This cover closes the cable trough on top of a cleanroom robot's shoulder. Datum: the trough's flat rim, on the shoulder axis; x runs back.

1. The rim is a disc of Ø138 with a tail 70 wide, which flares to 84 between x 100 and 126 and ends at x 168.
2. Fixing points: M4 threads at radius 60, ±135° from x, and at (161, ±21). Washers are Ø8; the driver comes from above.
3. A cable bundle, 15 mm square, rises at x 130, bends forward at 40 mm radius, runs 29 above the rim and dives at x 0. It moves as the arm turns and must not rub.
4. A signal lamp with an M16 thread, to be seen from above and behind.
5. A plate, 58 x 20, lies across the top on two M3 screws 42 apart.
6. Smooth and easy to wipe; no arm loads.
7. 400 a year.

The bundle's top runs 36.5 mm above the rim, so the crown is 44 high. Under a 2.5 mm wall that leaves 5 mm of air, under 2 at the bend (to be tested). Behind x 91 the ridge falls at 18°: the roof follows the bundle's bend, and the slope turns the lamp, in its 16.2 mm hole, up and back.

The shape is moulded in ABS, which gives a closed, smooth skin in one piece. The round part has 3° of draft and the ridge 2°. The disc is Ø132, 3 mm inside the rim's edge.

The four screws sit at the bottom of pockets that open upward, Ø15 at the front, where they also open through the disc's side, and Ø11 at the back, where they also open rearward. The heads bear on a 3 mm floor directly on the rim. The plate's screws go into brass inserts in two bosses under the crown, so the holes stay blind towards the inside.

CAD program (build123d, mm):

```python
"""Shoulder cap. z counts from the robot's foot: the trough's rim, the brief's datum, lies at z = COLUMN_TOP = 416."""

import functools
import math
from build123d import *

CLEAR = {3: 3.4, 4: 4.5, 5: 5.5, 6: 6.6, 8: 9, 10: 11}
UP = (Align.CENTER, Align.CENTER, Align.MIN)


def tan(degrees):
    return math.tan(math.radians(degrees))


def polar(radius, angles, x=0):
    return [(x + radius * math.cos(math.radians(a)), radius * math.sin(math.radians(a))) for a in angles]


def pairs(*points):
    return [(x, side * y) for x, y in points for side in (1, -1)]


def mirrored(half):
    """A whole outline from the corners of its +y half."""
    return half + [(c[0], -c[1], *c[2:]) for c in half[::-1] if c[1]]


COLUMN_TOP = 416
COLUMN_CORNER = 122
WALL = 2.5  # of the cap's skin
CAP_D, CAP_SHOULDER, CAP_CROWN_D, CAP_TOP, CAP_RIDGE_W, CAP_END_W, CAP_END, CAP_NECK_TOP = 132, 437, 80, 460, 66, 79, 165.5, 434
CAP_BREAK, CAP_FALL, CAP_FLOOR, CAP_RIDGE_DROP = 91, 18, 3, 0.3
CAP_SCREWS, CAP_POCKET_D = polar(60, (135, 225)), 16
CAP_REAR_SCREWS, CAP_REAR_POCKET_D = pairs((161, 21)), 11
CAP_PLATE_X = -18.5
TOP_PLATE_PITCH = 42
LAMP_X, LAMP_HOLE = 148, 16.2
LAMP = Location((LAMP_X, 0, CAP_TOP - CAP_RIDGE_DROP - (LAMP_X - CAP_BREAK) * tan(CAP_FALL)), (0, CAP_FALL, 0))


def figure(corners, plane=Plane.XY):
    """A closed outline; a third number rounds its corner."""
    clockwise = sum(a[0] * b[1] - b[0] * a[1] for a, b in zip(corners, corners[1:] + corners[:1])) < 0
    with BuildSketch(plane) as sketch:
        Polygon(*[c[:2] for c in (corners[::-1] if clockwise else corners)], align=None)
        for x, y, radius in (c for c in corners if len(c) > 2):
            fillet(sketch.vertices().sort_by_distance((x, y, 0))[0], radius)
    return sketch.sketch


def level(z):
    return Plane.XY.offset(z)


def rise(sketch, height, taper=0, mode=Mode.ADD):
    """Extrudes a level sketch up or down; a taper narrows it on the way."""
    way = (0, 0, math.copysign(1, height))
    with BuildPart() as prism:
        extrude(sketch, amount=abs(height), dir=way)
        if taper:
            draft([f for f in prism.faces() if abs(f.normal_at().Z) < 0.1], Plane(origin=sketch.face().center(), z_dir=way), taper)
    add(prism.part, mode=mode)


def turn(corners, x=0, mode=Mode.ADD):
    """Revolves (radius, height) corners about an upright axis."""
    return revolve(figure(corners, Plane.XZ.shift_origin((x, 0, 0))), Axis((x, 0, 0), (0, 0, 1)), mode=mode)


def round_bar(d, low, high, points=((0, 0),), mode=Mode.ADD):
    with Locations(*[(x, y, low) for x, y in points]):
        Cylinder(d / 2, high - low, align=UP, mode=mode)


def across(corners, lean=0, reach=110):
    """A side outline drawn right across the product. lean: the degrees by which it climbs to each side of the middle, a casting's draft."""
    face = figure(corners, Plane.XZ)
    with BuildPart() as solid:
        for side in (1, -1):
            extrude(face, amount=reach, dir=(0, side, tan(lean)))
    return solid.part


def above(line, lean=0, shift=0):
    """All that lies over a line of the side outline."""
    return across([(x, z + shift, *r) for x, z, *r in line] + [(line[-1][0], 700), (line[0][0], 700)], lean)


def keyhole(d, width, end, z, blend=0, round_end=False):
    """A disc about the origin with a bar of that width out to x = end."""
    with BuildSketch(level(z)) as sketch:
        Circle(d / 2)
        with Locations((end / 2, 0)):
            Rectangle(abs(end), width)
        if round_end:
            with Locations((end, 0)):
                Circle(width / 2)
        if blend:
            fillet([v for v in sketch.vertices() if abs(math.hypot(v.X, v.Y) - d / 2) < 0.01 and abs(abs(v.Y) - width / 2) < 0.01], blend)
    return sketch.sketch


def bridge_plan(d, neck, end_width, end, z, blend=24):
    """The neck and its flare at the back; a d above 0 adds the shoulder's disc."""
    with BuildSketch(level(z)) as sketch:
        if d:
            add(keyhole(d, neck, COLUMN_CORNER - 22, 0, blend))
        add(figure(mirrored([(10, neck / 2), (COLUMN_CORNER - 16, neck / 2, 30), (COLUMN_CORNER + 2, end_width / 2, 12), (end - 0.8, end_width / 2, 3), (end, 0)])))
    return sketch.sketch


def tapered_bar(d, low, high, points, draft=1, mode=Mode.ADD):
    """A boss or pocket with draft: d at its foot, narrowing upward, or widening if the draft is negative."""
    with Locations(*[(x, y, low) for x, y in points]):
        Cone(d / 2, d / 2 - (high - low) * tan(draft), high - low, align=UP, mode=mode)


@functools.cache
def cap_body(inset=0):
    """The shoulder cap's outside or, with an inset, the room in it."""
    rim, top = CAP_D / 2 - inset, CAP_TOP - inset
    with BuildPart() as ridge:
        rise(bridge_plan(0, CAP_RIDGE_W - 2 * inset, CAP_END_W - 2 * inset, CAP_END - inset, COLUMN_TOP), 46, 2)
        add(above([(-10, top), (CAP_BREAK, top, 194), (200, top - (200 - CAP_BREAK) * tan(CAP_FALL))], 0, -CAP_RIDGE_DROP), mode=Mode.SUBTRACT)
        fillet([e for e in ridge.edges() if e.bounding_box().min.Z > COLUMN_TOP + 5 and e.bounding_box().max.X > 20 and e.bounding_box().size.Y < 50], 2.4 - 0.7 * inset)
    with BuildPart() as body:
        shoulder = rim - (CAP_SHOULDER - COLUMN_TOP) * tan(3)
        turn([(0, COLUMN_TOP), (rim, COLUMN_TOP), (shoulder, CAP_SHOULDER - 0.4 * inset, 4 - inset), (51 - 0.7 * inset, CAP_SHOULDER + 9 - 0.7 * inset, 25 + inset),
              (CAP_CROWN_D / 2 + 2 - 0.5 * inset, top, 9 - inset), (0, top)])
        add(ridge.part)
        rise(figure(mirrored([(30, 54 - inset), (64, CAP_RIDGE_W / 2 + 1.5 - inset, 22 + inset), (98, CAP_RIDGE_W / 2 - 2.5 - inset)]), level(COLUMN_TOP)), CAP_NECK_TOP - inset - COLUMN_TOP, 3)
    return body.part


@functools.cache
def cap_room():
    with BuildPart() as room:
        add(cap_body(WALL))
        tapered_bar(CAP_POCKET_D + 2 * WALL - 2, COLUMN_TOP, CAP_TOP, CAP_SCREWS, -1, Mode.SUBTRACT)
        tapered_bar(CAP_REAR_POCKET_D + 2 * WALL - 1, COLUMN_TOP, CAP_TOP, CAP_REAR_SCREWS, -1, Mode.SUBTRACT)
        tapered_bar(8, CAP_TOP - 9, CAP_TOP, pairs((CAP_PLATE_X, TOP_PLATE_PITCH / 2)), -1, Mode.SUBTRACT)
    return room.part


@functools.cache
def cap_outside():
    with BuildPart() as cap:
        add(cap_body())
        for points, d in ((CAP_SCREWS, CAP_POCKET_D - 1), (CAP_REAR_SCREWS, CAP_REAR_POCKET_D)):
            tapered_bar(d, COLUMN_TOP + CAP_FLOOR, CAP_TOP + 1, points, -1, Mode.SUBTRACT)
            round_bar(CLEAR[4], COLUMN_TOP, COLUMN_TOP + CAP_FLOOR, points, Mode.SUBTRACT)
        round_bar(4, CAP_TOP - 7, CAP_TOP, pairs((CAP_PLATE_X, TOP_PLATE_PITCH / 2)), Mode.SUBTRACT)  # for brass inserts
    return cap.part


with BuildPart() as cap:
    add(cap_outside())
    add(cap_room(), mode=Mode.SUBTRACT)
    with Locations(LAMP):
        Cylinder(LAMP_HOLE / 2, 8, mode=Mode.SUBTRACT)

result = cap.part
```
